A tunnel thruster's impeller is driven at its rim and has no shaft. We need the fixed ring that carries it at each end, running in open seawater with some silt. Four thrusters go in a vehicle and three vehicles are built a year, so 24 rings.

Measure z outward from the end of the stator. A housing with a 300.06 bore surrounds the ring, and a tunnel flange closes the space at z = 15. The flange has clearance holes for three M5 screws, evenly spaced at radius 141. The impeller's stainless runner has a journal of 242 diameter and a collar of 261, which fills z = 0 to 3. The stator's lead, up to 12 thick, leaves at radius 141, midway between two screws, and can't be threaded through a closed hole.

Thrust is 550 N either way, at 1,500 rpm. Rotor and stator have only 1.5 mm of gap all round, and must never touch.

Seawater is the only lubricant, so I choose phenolic laminate, which runs well on wet stainless steel. It swells in water and needs play on both sides: the outside is 299.8 mm in the 300.06 mm housing, and the bore is 242.6 mm. That leaves 0.3 mm round the journal, well inside the 1.5 mm magnetic gap. Lengthways there are 15 mm between stator and flange. A ring that fills them pushes on the stator as it swells, and forces the flange off the housing. So I make it 14.7 mm long: its screws draw it against the flange, and the 0.3 mm left at the stator lets it swell by 2%.

A recess of 264 mm takes the collar, and its thrust face lies at z = 3.5, so the collar has 0.5 mm of play. Twelve grooves, about 7 mm wide and 2 mm deep, run along the bore and across the thrust face. They carry water in and silt out. Ring and collar have 0.5 mm chamfers, so the pads between the grooves touch the collar from 243.6 to 260 mm diameter. That is about 5,800 mm², and 550 N presses with 0.1 MPa.

The ring is turned from tube, with both fits and the thrust face in one chucking, so that they run true. Grooves follow on the mill. Three M5 threads go through the 14.7 mm thickness. The lead lies in a 14 mm slot that is open to the rim, so it is laid in from the side.

The part in build123d (millimetres):

```python
"""Thruster bearing. Grooves part its bore and its thrust face into pads, and the impeller's own head drives water through them: 550 N is 0.1 MPa on the film."""

import math
from collections import namedtuple
from build123d import *

RIM_D = 340
RIM_L = 90
RIM_LEAD_R = 141
RIM_STATOR = (300, 262, 60)
LEAD_SLOT = 14
RUNNER_D = 242
COLLAR_D = 261
COLLAR_T = 3
RIM_GROOVES = 12
RIM_GROOVE = (6.35, 2)
PITCH = {3: 0.5, 4: 0.7, 5: 0.8, 6: 1, 8: 1.25, 10: 1.5, 12: 1.75, 16: 2, 20: 1.5, 32: 1.5}  # M20 and M32 are fine threads
CLEAR = {3: 3.4, 4: 4.5, 5: 5.5, 6: 6.6, 8: 9, 10: 11, 12: 13.5, 16: 17.5}
HEAD = {3: 5.5, 4: 7, 5: 8.5, 6: 10, 8: 13, 10: 16, 12: 18, 16: 24}
FLUSH = 0.2  # countersunk heads lie this far under the face
DOWN = (Align.CENTER, Align.CENTER, Align.MAX)


def circle(r, count, z=0, start=0):
    return [Rot(0, 0, start + 360 * k / count) * Pos(r, 0, z) for k in range(count)]


Bore = namedtuple("Bore", "at kind d depth sink", defaults=(0,))


def threaded(places, m, depth):
    return [Bore(p, "through", m, depth) for p in places]


def core_d(m):
    return round(m - PITCH[m] + 0.01, 1)


def sink_d(m):
    return 2.24 * m + 2 * FLUSH


def recess_d(m):
    return math.ceil(HEAD[m] + 1)


def drill(bores):
    for kind, d, depth, sink in dict.fromkeys(b[1:] for b in bores):
        with BuildPart(mode=Mode.PRIVATE) as tool:
            Cylinder((CLEAR[d] if kind.startswith("counter") else d) / 2, depth, align=DOWN)
            if kind == "blind":
                Cylinder(core_d(d) / 2, depth + 2 * PITCH[d], align=DOWN)
            if kind == "counterbored":
                Cylinder(recess_d(d) / 2, sink, align=DOWN)
            if kind == "countersunk":
                with Locations((0, 0, 0.5)):
                    Cone(1, sink_d(d) / 2 + 0.5, sink_d(d) / 2 - 0.5, align=DOWN)
                if sink:
                    Cylinder(sink_d(d) / 2 - sink, 2 * depth, mode=Mode.INTERSECT)
        with Locations(*[b.at for b in bores if b[1:] == (kind, d, depth, sink)]):
            add(tool.part, mode=Mode.SUBTRACT)


def chamfered(corners):
    """(diameter, z, chamfer) corners as (r, z) points."""
    points, out = [Vector(c[0] / 2, c[1]) for c in corners], []
    for k, (p, c) in enumerate(zip(points, corners)):
        out += [p + (points[(k + s) % len(points)] - p).normalized() * c[2] for s in (-1, 1)] if len(c) > 2 else [p]
    return [(p.X, p.Y) for p in out]


def lathe(corners):
    with BuildSketch(Plane.XZ) as section:
        with BuildLine():
            Polyline(*chamfered(corners), close=True)
        make_face()
    return section.sketch


RIM_BEARING_T = (RIM_L - RIM_STATOR[2]) / 2
RIM_BEARING_D, THRUST_FACE = (RIM_STATOR[0] - 0.2, RUNNER_D + 0.6), COLLAR_T + 0.5  # laminate swells in water, so it has play outside and in
STATOR_PLAY = 0.3  # and lengthways: the ring seats on the flange, and stands off the stator
RIM_BEARING = [(RIM_BEARING_D[0], STATOR_PLAY, 1), (RIM_BEARING_D[0], RIM_BEARING_T, 0.5), (RIM_BEARING_D[1], RIM_BEARING_T, 0.5), (RIM_BEARING_D[1], THRUST_FACE, 0.5), (COLLAR_D + 3, THRUST_FACE), (COLLAR_D + 3, STATOR_PLAY)]
RIM_BEARING_HOLES = threaded(circle(RIM_LEAD_R, 3, RIM_BEARING_T, 30), 5, RIM_BEARING_T)


def groove_outline(reach):
    """A water groove, from within the bearing's bore out to a diameter."""
    with BuildSketch() as outline:
        with Locations((reach / 2, 0)):
            RectangleRounded(24, RIM_GROOVE[0] + 1, RIM_GROOVE[0] / 2 + 0.3, align=(Align.MAX, Align.CENTER))
    return outline.sketch


def lead_slot_outline():
    """Open to the rim, so that the stator's lead is laid in from the side."""
    with BuildSketch() as outline:
        SlotCenterPoint((0, RIM_D / 2), (0, RIM_LEAD_R), LEAD_SLOT)
    return outline.sketch


GROOVE_REACH = (RIM_BEARING_D[1] + 2 * RIM_GROOVE[1], COLLAR_D + 6)  # along the bore, and across the thrust face

with BuildPart() as ring:
    revolve(lathe(RIM_BEARING), Axis.Z)
    for reach, depth in zip(GROOVE_REACH, (RIM_BEARING_T, THRUST_FACE + RIM_GROOVE[1])):
        for p in circle(0, RIM_GROOVES, 0, 180 / RIM_GROOVES):
            extrude(p * groove_outline(reach), depth, mode=Mode.SUBTRACT)
    extrude(lead_slot_outline(), RIM_BEARING_T, mode=Mode.SUBTRACT)
    drill(RIM_BEARING_HOLES)

result = ring.part
```
